Four thin cathode sheets, together under 0.1 kg and at -7 kV, lie above and below the cells of an ion pump and need a carrier on each side. Taking the pump's centre as datum, the carrier is screwed (M3) to two insulated posts whose ends lie at x 55.8, y +-19, z 0. The sheets' feet, 76 mm long, land at z +19 and z -19 and have M3 screws at x 50.8, y +-31. The earthed wall is at x 63, earthed cups of 23 mm round the posts end at x 51.4, and 3.5 mm of vacuum must remain to both, screw heads of 2.1 mm included.

A channel joins both levels in one piece: its back lies on the posts, and its two legs carry the feet. I bend it from 1.5 mm 304, 38 mm high outside and 76 mm long like the feet.

The back's outer face comes to x 57.3. With screw heads it reaches 59.4 and leaves 3.6 mm to the wall. Inside, the back stays 4.4 mm from the rims of the earthed cups.

The legs are 11 mm long. Sheet of 1.5 mm is too thin for a good M3 thread, so each leg has two 4.2 mm holes for clinch nuts. The holes sit 6.5 mm from the back, which keeps their edges 1.4 mm clear of the bend. They are drilled through both legs after bending, so that upper and lower ones line up. Two 3.4 mm holes in the back take the post screws.

The part in CadQuery (millimetres):

```python
"""Cathode bracket, as on the pump's +x side. Here x = 0 is the back's outer face, 57.3 mm from the pump's centre; y and z count from that centre."""

import cadquery as cq

CELL_D = 19
POST_Y = CELL_D
SCREW_HOLE = 3.4
SPIGOT_HOLE = 4.2
BRACKET_T, BRACKET_L, BRACKET_LEG, BRACKET_HOLE, BRACKET_PITCH = 1.5, 76, 11, 6.5, 62
CATHODE_Z = 19.5
SHEET_T = 0.5
FRAME_Z = CATHODE_Z - SHEET_T


def channel(high, leg, t, width, back_holes, back_d, leg_holes=()):
    """A bent channel with holes through its back at (y, z), and holes for the nuts through both legs at y."""
    outside = (
        cq.Workplane("XY", origin=(-leg, 0, 0))
        .box(leg, width, high, centered=(False, True, True))
        .edges("|Y and >X")
        .fillet(2 * t)
    )
    inside = (
        cq.Workplane("XY", origin=(-leg, 0, 0))
        .box(leg - t, width, high - 2 * t, centered=(False, True, True))
        .edges("|Y and >X")
        .fillet(t)
    )
    body = outside.cut(inside)
    body = body.cut(cq.Workplane("YZ").pushPoints(back_holes).circle(back_d / 2).extrude(-leg))
    if leg_holes:
        nut_holes = (
            cq.Workplane("XY")
            .pushPoints([(-BRACKET_HOLE, y) for y in leg_holes])
            .circle(SPIGOT_HOLE / 2)
            .extrude(high, both=True)
        )
        body = body.cut(nut_holes)
    return body


BRACKET = (2 * FRAME_Z, BRACKET_LEG, BRACKET_T, BRACKET_L, [(POST_Y, 0), (-POST_Y, 0)], SCREW_HOLE, [BRACKET_PITCH / 2, -BRACKET_PITCH / 2])

result = channel(*BRACKET)
```
